We need the top cover for a camera drone's body. It keeps hands and grass off the electronics, and a satellite antenna must see the sky through it. Datum: floor under the aircraft's centre, x left, y aft, z up, in mm.

The hull's rim lies at z 160, rising to 165 at the nose. It runs from y −138 to 114 and is 131 wide at y 0. Locating tabs stand 3 above the rim, their outer faces 1.8 to 2.2 inside the hull's outer face along the sides and 2.8 at the nose. M3 screws come up from below at (±12, −101), (±41, −32) and (±38, 38), where the hull's seats lie at z 166.

Leads reach z 188 within 30 of the centre plane. The antenna's top is at y 58, z 181. Propellers of 120 radius turn about (±191.5, ±160.7) at z 167 to 176. The battery door, hinged at y 116, z 154, swings up 204° and rests on the tail. Volume: 20,000 a year.

Metal or carbon fibre would blind the antenna, so the cover is moulded in unfilled PC-ABS with 1.5 mm walls. Its sides lean inward, and it leaves the mould in one straight pull without slides.

The roof rises to z 205.5. That leaves about 6 mm over the highest leads, and the sides stay some 30 mm from the propellers.

Six bosses hang from the roof to the hull's seats at z 166. They are 7 mm across at the tip and take M3 heat-set inserts, because the cover comes off for service. Above each insert a 3 mm hole cores the boss, so less plastic sits behind the visible roof to sink it. The ring round the hole is still about 2.2 mm thick where it meets the 1.5 mm roof, well over the 0.9 mm that such a roof hides, so faint sink marks are likely over the bosses. The mould therefore has a fine spark-eroded texture, VDI 3400 Ref 30, which masks them. It covers the outside above z 166, where every face leans at least 9°, and leaves out the band below, whose 1° of draft is too little for it.

The inner wall passes the hull's side tabs with about 0.3 mm to spare at the middle pair and 0.7 mm at the others, so they line up the seam without jamming. The tail leans 20° forward and gives the open door a face to rest on.

The model, in build123d:

```python
"""Canopy."""

import functools
import math
from build123d import *

WALL = 1.5
DRAFT = 1
FINE_DRAFT = 0.6
INSIDE_R, ROOT_R = WALL / 2, 0.5  # inside corners between walls, and the roots of ribs and bosses
INSERT_SEAT = 3.9
INSERT_HOLE = 5.5
INSERT_BOSS = 8
SIDES = (1, -1)
DOWN = (0, 0, -1)


def tan(degrees):
    return math.tan(math.radians(degrees))


def both(*points):
    """The points and their mirror images across the centre plane."""
    return [(s * p[0], *p[1:]) for p in points for s in SIDES]


SEAM = 160
BAND_TOP = 166  # the outside above this has the mould's texture, VDI 3400 Ref 30, which masks the bosses' sink marks
BODY_ROWS = [(-146, 39, 38, 30, 28, 176, 176.5), (-123, 47, 45.5, 38, 35, 183, 187), (-98, 54.5, 53, 44, 41, 187, 196), (-70, 60.5, 58.5, 47, 45, 190, 202.5),
             (-36, 64.5, 60, 47, 46, 192.5, 205.5), (0, 65.5, 58, 46, 44, 191.5, 204), (32, 63, 53, 44.5, 40, 188.5, 199), (64, 55.5, 45, 40, 33.5, 184, 191),
             (92, 43.5, 37, 33.5, 26, 178.5, 182.5), (120, 27, 26, 24.5, 16, 170, 172)]
NOSE = (32, -138, 165)
NOSE_CHEEK = (46, -123, SEAM)
BROW = (31, -135.5, 179.5)
TAIL = 114
TAIL_LEAN = 20
CANOPY_SCREWS = both((12, -101), (41, -32), (38, 38))
CANOPY_BOSS_Z = 166


def rod(root, tip, d, draft=0.0):
    """A boss, pin or hole: d across at its tip, wider by its draft toward its root."""
    way = Vector(tip) - Vector(root)
    plane = Plane(root, z_dir=way)
    return Solid.make_cone(d / 2 + way.length * tan(draft), d / 2, way.length, plane) if draft else Solid.make_cylinder(d / 2, way.length, plane)


def post(at, root, tip, d, draft=0.0):
    return rod((*at, root), (*at, tip), d, draft)


def across(outline, half):
    """An outline of y, z drawn across the aircraft."""
    return Solid.extrude(Face(Wire.make_polygon([(-half, y, z) for y, z in outline])), (2 * half, 0, 0))


def eased(room, mouth):
    """The room inside a shell, with all its edges rounded but those of its mouth, the face that lies furthest that way."""
    rim = room.faces().sort_by(Axis((0, 0, 0), mouth))[-1].edges()
    return room.solid().fillet(INSIDE_R, [edge for edge in room.edges() if edge not in rim])


def trimmed(facets, inset):
    """The room behind flat facets, each given by three points on its left half."""
    room, middle = Solid.make_box(200, 400, 130, Plane((-100, -200, 100))), Vector(0, 0, SEAM)
    for points in facets:
        for s in SIDES:
            a, b, c = (Vector(s * x, y, z) for x, y, z in points)
            normal = (b - a).cross(c - a).normalized()
            normal *= 1 if normal.dot(middle - a) > 0 else -1
            if s > 0 or abs(normal.X) > 1e-6:
                room = room.split(Plane(a + normal * inset, z_dir=normal))
    return room


def slope(k, column):
    a, b = BODY_ROWS[max(k - 1, 0)], BODY_ROWS[min(k + 1, len(BODY_ROWS) - 1)]
    return (b[column] - a[column]) / (b[0] - a[0])


def closed(y, curves):
    """A symmetric section from the Bezier curves of its left half."""
    halves = [[Edge.make_bezier(*[(s * x, y, z) for x, z in curve]) for curve in curves] for s in SIDES]
    return halves[0], [edge.reversed() for edge in halves[1][::-1]]


@functools.cache
def canopy_body(inset):
    sections = []
    for k, (y, seam, _, _, shoulder, height, crown) in enumerate(BODY_ROWS):
        lean, fall = (seam - shoulder) / (height - BAND_TOP), 2 * (crown - height) / shoulder
        side, roof = inset * math.hypot(1, slope(k, 1), lean), inset * math.hypot(1, slope(k, 5), fall)
        x = seam - inset * math.hypot(1, slope(k, 1))
        drop = (side - (seam - x)) / lean
        foot, band = (x + (4 + inset) * tan(DRAFT), SEAM - 4 - inset), (x - (BAND_TOP - SEAM) * tan(DRAFT), BAND_TOP - drop)
        shift = (side - lean * roof) / (1 - lean * fall)
        corner = (shoulder - shift, height - roof + fall * shift)
        bulge = ((band[0] + corner[0]) / 2 + 0.02 * (seam - shoulder), (band[1] + corner[1]) / 2 + 0.02 * (height - BAND_TOP))
        left, right = closed(y, [[foot, band], [band, bulge, corner]])
        peak = (0, y, 2 * (crown - inset * math.hypot(1, slope(k, 6))) - corner[1])
        sections.append(Wire([*left, Edge.make_bezier(left[-1] @ 1, peak, right[0] @ 0), *right, Edge.make_line(right[-1] @ 1, left[0] @ 0)]))
    facets = [(NOSE, BROW, (0, *NOSE[1:])), (NOSE, NOSE_CHEEK, BROW), ((0, TAIL, SEAM), (1, TAIL, SEAM), (0, TAIL - tan(TAIL_LEAN), SEAM + 1))]
    return (Solid.make_loft(sections) & trimmed(facets, inset)).solid()


def seam_side(side):
    """All that lies above (1) or below (-1) the seam, which rises at the nose."""
    ahead = (2 * NOSE[1] - NOSE_CHEEK[1], 2 * NOSE[2] - SEAM)
    return across([(-250, ahead[1]), ahead, NOSE_CHEEK[1:], (250, SEAM), (250, SEAM + side * 120), (-250, SEAM + side * 120)], 200)


with BuildPart() as canopy:
    add(canopy_body(0) - seam_side(-1))
    add(eased(canopy_body(WALL), DOWN), mode=Mode.SUBTRACT)
    add([post(at, 210, CANOPY_BOSS_Z, INSERT_BOSS - 1, FINE_DRAFT) & canopy_body(WALL / 2) for at in CANOPY_SCREWS])
    fillet(canopy.edges(Select.NEW), ROOT_R)
    add([post(at, CANOPY_BOSS_Z, CANOPY_BOSS_Z + INSERT_HOLE, INSERT_SEAT, FINE_DRAFT) for at in CANOPY_SCREWS], mode=Mode.SUBTRACT)
    add([post(at, CANOPY_BOSS_Z + 1, 200, 3, FINE_DRAFT) & canopy_body(WALL) for at in CANOPY_SCREWS], mode=Mode.SUBTRACT)

result = canopy.part
```
